Between the swinging arm of a belt tensioner and its fixed steel shaft, this part is the bearing. All heights are from the engine's face. The shaft's journal is 19.9 mm across at 20 mm and narrows by 0.6° a side toward the front; below it is a 28.5 mm collar, with a 0.5 mm fillet in the corner between them. The arm has a 22 mm bore from 21.5 to 59 mm, chamfered by 0.5 mm at its lower end, in a tube 27.4 mm across, with a keyway through the tube's lower end that narrows from 3.4 mm to 3.1 mm at 24.5 mm. In front, a steel plate at 62.2 mm leaves room. A spring presses the arm toward the collar with 530 N, and the belt pulls sideways with up to 550 N at 84.2 mm. The arm rocks through 50° at most, from −40 to 120 °C; looseness may tilt it by 0.5°. It must stay in the arm during assembly and turn with it. Yearly need: 200,000.

Both a sleeve and a thrust face are needed, so I mould them as one flanged bushing in PA6, without glass that would scratch the journal.

The flange is 28 mm across and 1.5 mm thick, filling the gap between collar and arm. On about 240 mm² it carries 530 N at 2.2 MPa. The bore follows the journal's taper, which also serves as mould draft, with 0.1 mm of play on the diameter. Over the 37.5 mm in the arm that is a tilt of 0.15°. The wall is 1 mm at the flange and 1.4 mm at the front.

A slit runs the whole length, so the plastic can swell with heat without gripping the shaft. It also lets the bushing close on its way through the arm: the barb stands out by 0.4 mm, which takes 2π × 0.4 = 2.5 mm of the 3.1 mm slit there. The barb then springs out in front of the bore. A 3 mm key, opposite the slit, makes the bushing turn with the arm.

The model, in CadQuery:

```python
"""Pivot bushing. Its slit closes on the way through the arm, and the barb springs out beyond the bore, so the key stays in its keyway."""

from math import radians, tan
import cadquery as cq

CORE_DRAFT = 1
EDGE = 0.5
CHAMFER = 0.3
RUB_Z = 59
SLEEVE_R = 16.4
COLLAR_Z = 20
JOURNAL_R = 9.95
TAPER = 0.6
PLAY, BUSH_R, BUSH_TOP_Z, BUSH_SLIT, BARB = 0.05, 11, RUB_Z + 2, 4.5, 0.4  # the play lets the pulley tilt 0.15 degrees
FLANGE_R, FLANGE_T, FLANGE_EDGE = 14, 1.5, 0.7
KEY_W = 3
KEY_T = 2
KEY_H = 2.5
TUBE_Z = COLLAR_Z + FLANGE_T


def lean(height, angle):
    return height * tan(radians(angle))


def journal(z, out=0):
    """The point (r, z) on the tapered journal, or so far outside it."""
    return JOURNAL_R + out - lean(z - COLLAR_Z, TAPER), z


def slit(width, mouth, end, angle):
    """The tapered gap that lets a moulded tube spring and swell."""
    return (
        cq.Workplane("XY", origin=(-SLEEVE_R, 0, mouth))
        .rect(SLEEVE_R, width)
        .extrude(end - mouth, taper=angle)
    )


catch = RUB_Z + EDGE
bushing = (
    cq.Workplane("XZ")
    .polyline([
        journal(COLLAR_Z, PLAY), (FLANGE_R, COLLAR_Z), (FLANGE_R, TUBE_Z), (BUSH_R, TUBE_Z),
        (BUSH_R, catch), (BUSH_R + BARB, catch), (BUSH_R + BARB, catch + CHAMFER), (BUSH_R - CHAMFER, BUSH_TOP_Z),
        journal(BUSH_TOP_Z, PLAY),
    ])
    .close()
    .revolve(360, (0, 0, 0), (0, 1, 0))
)
# the root of the tube on the flange, then the mouth of the bore
bushing = bushing.faces("|Z").faces("<Z[-2]").edges(cq.selectors.RadiusNthSelector(0)).fillet(EDGE)
bushing = bushing.faces("<Z").edges(cq.selectors.RadiusNthSelector(0)).fillet(FLANGE_EDGE)

key = cq.Workplane("XY", origin=(BUSH_R + EDGE, 0, TUBE_Z)).rect(KEY_T, KEY_W).extrude(KEY_H)

result = bushing.union(key).cut(slit(BUSH_SLIT, COLLAR_Z, BUSH_TOP_Z, CORE_DRAFT))
```
